- Closes the top of a lift's mast, stops the lift's sled at the upper end, and carries a cable duct's guide and a sheet tray.
- Datum: the middle of the mast's top; x points toward the sled. The mast is a 100 × 250 mm steel tube with six M6 threads at x = −30, 0 and 30, y = ±120.
- Two rubber buffers, 40 mm across with M8 × 13 studs, hang below at x = 77, y = ±45. The sled can press on them with 7 kN in all.
- The moving column's face is at x = 103.
- The tray lies flat on top, held by M5 screws at x = −27 and 23, y = ±25.
- The duct's guide has its axis at x = −107: a 78 mm flange, a 50.5 mm sleeve that reaches down through this part, and three M5 screws on a 32 mm radius, the first toward the mast.
- One per lift, 200 lifts a year.

A single 16 mm plate of 6061 serves all four neighbours. It is cut by laser, then counterbored and tapped.

The thickness holds the buffers' 13 mm studs completely. It also leaves 9 mm under the 7 mm counterbores that sink the M6 heads below the tray.

The buffers load the plate between the outer screws: 3.5 kN × 75 mm = 263 N m on each side. Across 137 mm of net width that is about 45 MPa, far below the alloy's yield. The front screws see about 3.8 kN each, well within an M6's preload.

The body is 264 mm wide, a little more than the mast. Its front edge ends at x = 97, level with the buffers' rims and 6 mm short of the column. Toward the duct it narrows to an 84 mm tail, just wider than the guide's flange. A 53 mm hole there leaves the sleeve 1.25 mm all round, so the guide can be centred on the duct before it is tightened.

The part in build123d (millimetres):

```python
"""Mast cap. The buffers under its front edge stop the sled at the top; its tail carries the cable duct's guide.
x = 0 is the moving column's axis, so the brief's datum, the middle of the mast's top, lies at x = -183; z = 0 is the mast's top."""

import math
from collections import namedtuple
from types import SimpleNamespace as Sizes
from build123d import *

Screws = namedtuple("Screws", "d length count r")
DUCT_X = -290
DUCT_GUIDE = (78, 6, 50.5, 18)
DUCT_HOLE = 53
GUIDE_SCREWS = Screws(5, 20, 3, 32)
MAST = (100, 250, 10)
MAST_FRONT = -135
MAST_CAP = 16
RAIL_SEAT = 2
BUFFER, BUFFERS = (40, 20), [(-106, -45), (-106, 45)]
LID_SCREWS = [(x, y) for x in (-210, -160) for y in (-25, 25)]
PITCH = {3: 0.5, 4: 0.7, 5: 0.8, 6: 1, 8: 1.25, 10: 1.5, 12: 1.75, 16: 2, 22: 1.5}
CLEAR = {3: 3.4, 4: 4.5, 5: 5.5, 6: 6.6, 8: 9, 10: 11, 12: 13.5}
DRILL_POINT = 140


def polar(r, angle):
    return (r * math.cos(math.radians(angle)), r * math.sin(math.radians(angle)))


def circle_of(r, count, start=0):
    return [polar(r, start + 360 * k / count) for k in range(count)]


def pattern(screws, start=0):
    return circle_of(screws.r, screws.count, start)


def grid(counts, pitches, x=0):
    return [(x + (i - (counts[0] - 1) / 2) * pitches[0], (k - (counts[1] - 1) / 2) * pitches[1]) for i in range(counts[0]) for k in range(counts[1])]


def top(z):
    return Plane.XY.offset(z)


def shape(points, plane=Plane.XY):
    """A sketch through (x, y) or (x, y, corner radius)."""
    with BuildSketch(plane) as sketch:
        with BuildLine():
            if any(len(p) > 2 for p in points):
                FilletPolyline(*(p[:2] for p in points), radius=[p[2] if len(p) > 2 else 0 for p in points], close=True)
            else:
                Polyline(*points, close=True)
        make_face()
    return sketch.sketch


Holes = namedtuple("Holes", "face spots d depth kind blind sink fine point", defaults=("drill", False, None, None, DRILL_POINT))  # kind: drill, tap or ream; sink: a counterbore (d, depth) or a countersink (d,); fine: a fine thread's pitch; point: the drill's angle


def pitch_of(holes):
    return holes.fine or PITCH[holes.d]


def drilled(holes):
    """The drill's diameter, and the depth to which it is full."""
    core = {"drill": holes.d, "ream": holes.d - 0.2}.get(holes.kind) or round(holes.d - pitch_of(holes) + 1e-6, 1)
    return core, holes.depth + holes.blind * ({"drill": 0, "ream": 1}[holes.kind] if holes.kind != "tap" else 2 * pitch_of(holes))


def drill(*all_holes):
    """Cuts hole patterns in the piece that is being built."""
    tools = []
    for holes in all_holes:
        r, (core, deep) = holes.d / 2, drilled(holes)
        mouth = [(r, 0)] if not holes.sink else [(holes.sink[0] / 2, 0), (holes.sink[0] / 2, -holes.sink[1]), (r, -holes.sink[1])] if len(holes.sink) > 1 else [(holes.sink[0] / 2, 0), (r, r - holes.sink[0] / 2)]
        tip = [(core / 2, -holes.depth), (core / 2, -deep)] * (holes.kind != "drill") + [(0, -deep - core / 2 / math.tan(math.radians(holes.point / 2)))] if holes.blind else [(0, -holes.depth)]
        side = Face(Wire.make_polygon([(x, 0, z) for x, z in [(0, 0), *mouth, (r, -holes.depth), *tip]]))
        tools += [Solid.revolve(side, 360, Axis.Z).moved(holes.face.location * Pos(*spot)) for spot in holes.spots]
    add(tools, mode=Mode.SUBTRACT, clean=False)


def noted(built, **notes):
    """The piece, with what its drawing notes for the shop: turned outline, holes, seats or stock section."""
    piece = built.part
    piece.notes = Sizes(**{"holes": [], **notes})
    return piece


def plate(outline, thick, cut=(), holes=()):
    """A flat piece on z = 0: cut holes are (x, y, d) or outlines; the others are machined."""
    with BuildPart() as part:
        with BuildSketch() as flat:
            add(shape(outline) if isinstance(outline, list) else outline)
            for hole in cut:
                if isinstance(hole, list):
                    add(shape(hole), mode=Mode.SUBTRACT)
                else:
                    with Locations(hole[:2]):
                        Circle(hole[2] / 2, mode=Mode.SUBTRACT)
        extrude(amount=thick)
        if holes:
            drill(*holes)
    return noted(part, flat=flat.sketch, thick=thick, holes=holes)


MAST_X = MAST_FRONT + RAIL_SEAT - MAST[0] / 2
MAST_BACK = MAST_X - MAST[0] / 2
CAP_SCREWS = grid((3, 2), (30, MAST[1] - MAST[2]), MAST_X)


def duct_spots(screws, start):
    return [(DUCT_X + x, y) for x, y in pattern(screws, start)]


w, tip, tail, face = MAST[1] / 2 + 7, BUFFERS[0][0] + BUFFER[0] / 2, DUCT_GUIDE[0] / 2 + 3, top(MAST_CAP)
side = [(DUCT_X - tail, -tail, 8), (MAST_BACK, -tail, 8), (MAST_BACK, -w, 8), (tip, -w, 8)]

result = plate(side + [(x, -y, r) for x, y, r in side[::-1]], MAST_CAP, [(DUCT_X, 0, DUCT_HOLE)],
             [Holes(face, CAP_SCREWS, CLEAR[6], MAST_CAP, sink=(11, 7)), Holes(face, LID_SCREWS + duct_spots(GUIDE_SCREWS, 0), 5, MAST_CAP, "tap"), Holes(face, BUFFERS, 8, MAST_CAP, "tap")])
```
